Design the wall that joins a vineyard tractor's steering tower to its side frame. Measured in mm outward from the machine's centre plane (x) and up from the ground (z), the frame side brings an outer sill (x 680–740, z 985–1,065), a top rail (x 690–750, z 1,400–1,460), an inner sill (x 306–346, z 985–1,025) and a diagonal that ends near z 1,415 above it, at the same x. Between the sills lies a 4 mm battery floor, z 992–996. The tower side brings two 5 mm cheeks at x 330–335 and x 703–708, from z 1,008 to 1,510, the 10 mm floor that they stand on, and a bracket for the top cover at x 400–540, from z 1,556 up. An inner rail passes alongside at x 271–311, z 1,490–1,530. Signal leads cross at x 676–697, z 1,317–1,377, and power leads at x 674–698, z 1,466–1,510. Push-on rubber trim covers the edges of their openings. The wheel's load, up to 8.5 kN, acts 258 mm beyond the wall. The skin overhead is at about z 1,620, and 240 are needed a year.

The wheel load bends the tower with 8.5 × 0.258 = 2.2 kN m. Over the 405 mm between sill and top rail that is about 5.4 kN of pull and push, which has to pass from the cheeks on one face to the tubes on the other.

A flat 5 mm S355 plate, laser-cut, does this if it is solid where they meet. I keep a 69 mm strip at the inner edge (64 mm beside the inner rail), behind the inner cheek and inner sill, and a strip of at least 43 mm at the outer edge, behind the sill, the rail and the outer cheek as far up as the rail's top. The inner edge has a step. Beside the inner rail it has to stay at x 311, but the inner sill and the diagonal start at x 306: an edge that ran straight down would miss their 3 mm inner walls by 2 mm, so that they couldn't be welded to it and the tubes would stay open. From z 985 to 1,450 the edge therefore stands at x 306, flush with both tubes, and by z 1,455 it has sloped back to x 311. The middle carries little, so a 265 × 440 mm window with 40 mm corners takes out about 4.5 kg.

Both lead bundles get closed slots, 33 mm wide with 8 mm corners. The plate can then rise past them to z 1,600, under the skin.

The model, in CadQuery:

```python
"""Tower bulkhead, drawn lying flat: x is outward from the machine's centre plane, y is the height above the ground, and the thickness lies about z = 0."""

import cadquery as cq

SKIN = 3
POD_IN = 268
RECESS_X = 303
FRAME_Z = 985
TOWER_T = 5
INNER_RAIL = (POD_IN + SKIN, 1490, 40, 40, 3)
INNER_SILL = (RECESS_X + SKIN, FRAME_Z, 40, 40, 3)
LANE_X, SIGNAL_LANES, POWER_LANES = (666, 699), (1100, 1386), (1464, 1516)  # the harness runs outside the batteries, which lift out past it


def window(u0, u1, v0, v1, radius):
    return (
        cq.Workplane("XY")
        .box(u1 - u0, v1 - v0, TOWER_T)
        .edges("|Z")
        .fillet(radius)
        .translate(((u0 + u1) / 2, (v0 + v1) / 2, 0))
    )


inner, sill = INNER_RAIL[0] + INNER_RAIL[2], INNER_SILL[0]  # the edge steps out to the sill and the diagonal, below the inner rail
edge = [(sill, FRAME_Z), (742, FRAME_Z), (742, 1075), (756, 1390), (756, 1470), (690, 1545), (560, 1600), (385, 1600), (inner, 1545), (inner, 1455), (sill, 1450)]

result = (
    cq.Workplane("XY")
    .polyline(edge)
    .close()
    .extrude(TOWER_T / 2, both=True)
    .edges("|Z")
    .edges(cq.selectors.BoxSelector((380, 1460, -1), (760, 1610, 1)))
    .fillet(20)
    .edges("|Z")
    .edges(cq.selectors.NearestToPointSelector((inner, 1545, 0)))
    .fillet(10)
    .cut(window(375, 640, 1090, 1530, 40))
    .cut(window(*LANE_X, *SIGNAL_LANES, 8))
    .cut(window(*LANE_X, *POWER_LANES, 8))
)
```
